The camera mast on our trolley swings sideways about a foot pin, and a stay behind it has to follow. I need the link between that stay and its foot.

Datum is the foot pin's axis, which runs along the track. The foot is a fork with a 12.2 mm gap, 28 mm over its cheeks, for an 8 mm pin. The cheeks rise 13 mm above the pin, and the gap's floor lies 17 mm below it. The mast leans up to 14° either way on this pin.

The stay ends in a flat tongue, 12 mm thick, of 13 mm radius, with an eye for an 8 mm pin. That pin must lie 44 mm above the foot's and square to it. The stay leans 42° forward from there, and its body, 40 mm in diameter, begins 34 mm from the pin.

It carries 400 N along the stay, in a damp tunnel. Three a year will do.

Two pins at right angles, 44 mm apart, call for an eye at one end and a fork at the other, turned by 90°. At three a year this is milled from a block of aluminium 6061-T6.

The lower eye is 12 mm thick with a 13 mm radius. It has 0.2 mm of play in the foot's gap and 4 mm over its floor. The upper fork has a 12.2 mm gap between cheeks of 7.9 mm. Both holes are 8.2 mm, so the pins push in by hand.

The wide body starts 20 mm above the foot pin. At 14° of lean its lower corner comes down to 16 mm, still 3 mm clear of the foot's cheeks. The fork's top is rounded to 12 mm, and the stay's thick end passes beside it at 42°.

Strength decides little. The stay's forward pull, 400 x sin 42° = 268 N, bends the lower eye most at the top of the foot's cheeks, 31 mm below the upper pin: 8.3 N m on 26 x 12 mm, or 13 MPa.

The part in build123d (millimetres):

```python
"""Stay knuckle."""

from functools import cache
from build123d import *

TONGUE_T, TONGUE_R, FORK_GAP, FORK_W, FORK_DEEP, PIN_HOLE = 12, 13, 12.2, 28, 17, 8.2
KNUCKLE_L, KNUCKLE_SHOULDER, FORK_ROUND = 44, 20, 12
CUT = Mode.SUBTRACT
STANDING = (Align.CENTER, Align.CENTER, Align.MIN)


def rod(d, a, b, mode=Mode.ADD):
    """A cylinder from a to b."""
    way = Vector(b) - Vector(a)
    with Locations(Plane(a, z_dir=way)):
        Cylinder(d / 2, way.length, align=STANDING, mode=mode)


def hole(d, a, b):
    rod(d, a, b, CUT)


def block(xs, ys, zs, mode=Mode.ADD):
    with Locations((sum(xs) / 2, sum(ys) / 2, sum(zs) / 2)):
        Box(abs(xs[1] - xs[0]), abs(ys[1] - ys[0]), abs(zs[1] - zs[0]), mode=mode)


def both(size):
    return -size / 2, size / 2


def outline(corners):
    """A polygon; a third number rounds that corner."""
    with BuildSketch() as sketch:
        with BuildLine():
            Polyline(*[c[:2] for c in corners], close=True)
        make_face()
        for c in corners:
            if len(c) > 2:
                fillet(sketch.vertices().sort_by_distance((c[0], c[1], 0))[0], c[2])
    return sketch.sketch


def prism(sketch, span, plane=Plane.XY, mode=Mode.ADD):
    """Extrudes a sketch on a plane, between two heights over it."""
    extrude(plane.offset(min(span)) * sketch, amount=abs(span[1] - span[0]), dir=plane.z_dir, mode=mode)


def add_tongue(shoulder):
    """The flat lower eye, up to its shoulder, with the foot's pin along y at the origin."""
    with BuildSketch() as sketch:
        Circle(TONGUE_R)
        Rectangle(2 * TONGUE_R, shoulder, align=(Align.CENTER, Align.MIN))
        Circle(PIN_HOLE / 2, mode=CUT)
    prism(sketch.sketch, both(TONGUE_T), Plane.XZ)


@cache
def make_stay_knuckle():
    """An eye for the foot's pin (y) below, a fork for the stay's pin (x) above."""
    with BuildPart() as part:
        prism(outline([(-TONGUE_R, KNUCKLE_SHOULDER), (TONGUE_R, KNUCKLE_SHOULDER), (TONGUE_R, KNUCKLE_L + TONGUE_R, FORK_ROUND), (-TONGUE_R, KNUCKLE_L + TONGUE_R, FORK_ROUND)]), both(FORK_W), Plane.YZ)
        add_tongue(KNUCKLE_SHOULDER)
        block(both(FORK_GAP), both(FORK_W), (KNUCKLE_L - FORK_DEEP, 2 * KNUCKLE_L), CUT)
        hole(PIN_HOLE, (-FORK_W, 0, KNUCKLE_L), (FORK_W, 0, KNUCKLE_L))
    return part.part


result = make_stay_knuckle()
```
